Floats leave the shop with different sensors, so we add coarse ballast inside the hull in steps of about 50 g. The pieces stack on a flat base plate beside the pump.

Datum is the hull's axis, in mm. Two M5 screws stand at x = -49, y = ±18. The pump's side is a flat wall at x = -30, but from y = 34 on its manifold stands out to x = -35. The plate's rim has a radius of 74, and nothing may overhang it. Frame pillars, 9.2 across their corners, stand at x = -44.5, y = ±44.5.

The screws leave about 9 mm of height for the stack. Nothing loads it but its own weight and knocks in transport. The air is dry, though the pieces may lie in a damp store first. Each float gets two, so 120 a year.

Ballast should be dense and cheap, and nothing here asks for strength. Mild steel sheet of 3 mm, laser-cut and zinc-plated, needs no further work.

The outline follows from the step. A plate of 34 x 64 with two 5.5 mm holes weighs 2,070 mm² × 3 mm × 7.85 g/cm³ = 49 g. Centred on the screws, it stops 2 mm short of the pump and about 8 mm short of the pillars.

The corners are rounded to 8 mm. The outer ones then reach a radius of 71, inside the plate's 74, and the inner one beside the manifold clears it by 3 mm. Two plates make a stack of 6 mm, and the height leaves room for a third.

The part in CadQuery (millimetres):

```python
"""Trim weight. The origin is the middle of its underside, which lies at x = -49, y = 0 from the hull's axis."""

import cadquery as cq

CLEAR = {2.5: 2.9, 3: 3.4, 4: 4.5, 5: 5.5, 6: 6.6}
TRIM_W = 34
TRIM_L = 64
TRIM_T = 3
TRIM_SCREW_Y = 18

weight = (
    cq.Workplane("XY")
    .box(TRIM_W, TRIM_L, TRIM_T, centered=(True, True, False))
    .edges("|Z")
    .fillet(8)
    .faces(">Z")
    .workplane(origin=(0, 0, TRIM_T))
    .pushPoints([(0, side * TRIM_SCREW_Y) for side in (-1, 1)])
    .hole(CLEAR[5])
)

result = weight
```
